The thumb lever of an air register, 300,000 a year. It reaches out through the face and works the damper behind. Distances are from the pivot's centre; "out" is from the lever's inner surface.

- Pivot: 6 mm shoulder, with a 12.5 mm disc spring pressing on the outer surface.
- Behind: a 5 mm pin, 17.4 to 21.9 mm away, moving from 28.9 degrees up to 27.3 down. The pin ends 2.5 mm out.
- Two stops, 14 mm behind the pivot, meet the rear arm's edges 6.5 mm either side of its centre line.
- In front: the face, 16 mm away, with a slot from 2.05 to 6.55 mm out, and from 24 mm above the pivot to 46 mm below it. The duct's wall can be 4.8 mm out.
- The thumb needs 12 mm off the face at both ends of the travel; nothing may stand over 30 mm off it.
- A thumb may push with 50 N. No sharp edges.

Pivot and face slot lie in different planes, so the front arm has a 45 degree joggle of 2.7 mm. In 1.5 mm DC01 it then runs from 2.7 to 4.2 mm out, through the slot and 0.6 mm inside the worst duct wall.

The front arm dips 33 degrees to a knee 18 mm from the pivot and rises again to the tab. That way the tab swings evenly about level over the 56 degrees, keeps about 14 mm off the face at both ends and never stands more than about 24 mm off it. The tab is bent outwards from the arm, 13 mm high, with rounded corners.

The rear arm is 13 mm wide to suit the stops. Its slot is 5.2 mm wide, with end centres at 16.5 and 22.5 mm, which covers the pin's path. The pivot hole is 6.2 mm; there 50 N at 39 mm gives about 52 MPa. The lever is pierced, bent and blanked in a die, then tumbled to take the burr off.

CAD program (CadQuery, mm):

```python
"""Lever."""

import cadquery as cq
from math import atan2, cos, degrees, radians, sin, tan

AXLE_Y, AXLE_Z = 24, 2.5  # a damper blade's axle; like PIVOT_Y and PIVOT_Z, back from the face's front and up from its middle
CRANK_U = 11
CRANK_V = 7.5
TILT = 42
PIN_Z = 9
PLAY = 0.2
PIN_D = 5
PIVOT_D = 6
LEVER_T, LEVER_R, ARM_LEAN = 1.5, 1.5, 19
PIVOT_Y, PIVOT_Z, ARM_DIP = 16, 8.5, 33
KNEE, KNEE_W, KNEE_R = 18, 11, 5
JOG_AT, JOG = 8, 2.7  # a joggle of 45 degrees leads the arm out to the slot, 0.6 mm inside the worst duct wall
HUB_R, FORK_R, FORK_FROM, FORK_TO = 6.5, 6, 16.5, 22.5  # the slotted inner arm
TAB_REACH, TAB_W = 39, 13
TAB = [(2.6, 0, 1.3), (2.6, 2.5, 1), (0.1, 4, 0.8), (8.7, 6.3, 1.4), (8.7, 9.2, 1.4), (0.6, TAB_W, 1.4)]  # corners: out, up, radius
TAB_FROM = TAB_REACH - LEVER_T - LEVER_R  # where the bend begins
KNEE_Y, KNEE_Z = -KNEE * cos(radians(ARM_DIP)), -KNEE * sin(radians(ARM_DIP))
TAB_Z = KNEE_Z + (TAB_FROM + KNEE_Y) * tan(radians(ARM_LEAN)) - TAB_W / 2


def turned(x, y, angle):
    c, s = cos(radians(angle)), sin(radians(angle))
    return x * c - y * s, x * s + y * c


def crank(tilt):
    """From the blade's axle to its joint with the bar that carries the pin, back and up; the pin is PIN_Z above that joint."""
    return turned(CRANK_U, CRANK_V, -tilt)


def fork_angle(tilt):
    """The way from the pivot to the drive pin."""
    back, up = crank(tilt)
    return degrees(atan2(AXLE_Z + PIN_Z - PIVOT_Z + up, AXLE_Y - PIVOT_Y + back))


FORK = fork_angle(TILT)


def rounded(corners):
    """A sketch from corners (x, y) or (x, y, radius)."""
    sketch = cq.Sketch().polygon([c[:2] for c in (*corners, corners[0])])
    for x, y, r in (c for c in corners if len(c) == 3):
        sketch = sketch.reset().vertices(cq.selectors.NearestToPointSelector((x, y, 0))).fillet(r)
    return sketch.reset()


def lever_outline():
    """Both arms, from the tab's bend by the knee, the hub and the inner arm's end round to it again."""
    hub, end = HUB_R / cos(radians(ARM_DIP - FORK) / 2), FORK_TO + HUB_R
    return [(-TAB_FROM, TAB_Z), (KNEE_Y, KNEE_Z - KNEE_W / 2, KNEE_R), (*turned(0, -hub, (FORK + ARM_DIP) / 2), HUB_R),
            (*turned(end, -HUB_R, FORK), FORK_R), (*turned(end, HUB_R, FORK), FORK_R),
            (*turned(0, hub, (FORK + ARM_DIP) / 2), HUB_R), (KNEE_Y, KNEE_Z + KNEE_W / 2, KNEE_R), (-TAB_FROM, TAB_Z + TAB_W)]


def joggle_section():
    """The section of the joggled sheet, along its underside and back along its top."""
    shift = LEVER_T / 2 * tan(radians(45 / 2))
    outer = LEVER_R + LEVER_T
    return [(TAB_REACH, 0), (-JOG_AT - shift, 0, outer), (-JOG_AT - JOG - shift, JOG, LEVER_R), (-TAB_REACH, JOG),
            (-TAB_REACH, JOG + LEVER_T), (-JOG_AT - JOG + shift, JOG + LEVER_T, outer),
            (-JOG_AT + shift, LEVER_T, LEVER_R), (TAB_REACH, LEVER_T)]


tab_z = JOG + LEVER_T + LEVER_R
joggle = (
    cq.Workplane("XZ")
    .placeSketch(rounded(joggle_section()))
    .extrude(TAB_REACH, both=True)
    .rotate((0, 0, 0), (0, 0, 1), ARM_DIP)
)
slot = (
    cq.Workplane("XY")
    .center((FORK_FROM + FORK_TO) / 2, 0)
    .slot2D(FORK_TO - FORK_FROM + PIN_D + PLAY, PIN_D + PLAY)
    .extrude(tab_z, both=True)
    .rotate((0, 0, 0), (0, 0, 1), FORK)
)
pivot = cq.Workplane("XY").circle((PIVOT_D + PLAY) / 2).extrude(tab_z, both=True)
bend = (
    cq.Workplane("YZ", origin=(-TAB_FROM, TAB_Z, tab_z))
    .moveTo(0, -LEVER_R - LEVER_T)
    .rect(TAB_W, LEVER_T, centered=False)
    .revolve(90, (0, 0, 0), (1, 0, 0))
)
tab = (
    cq.Workplane("ZY", origin=(-TAB_REACH, TAB_Z, tab_z))
    .placeSketch(rounded([(0, 0), *TAB, (0, TAB_W)]))
    .extrude(-LEVER_T)
)

result = (
    cq.Workplane("XY")
    .placeSketch(rounded(lever_outline()))
    .extrude(tab_z, both=True)
    .intersect(joggle)
    .cut(slot)
    .cut(pivot)
    .union(bend)
    .union(tab)
)
```
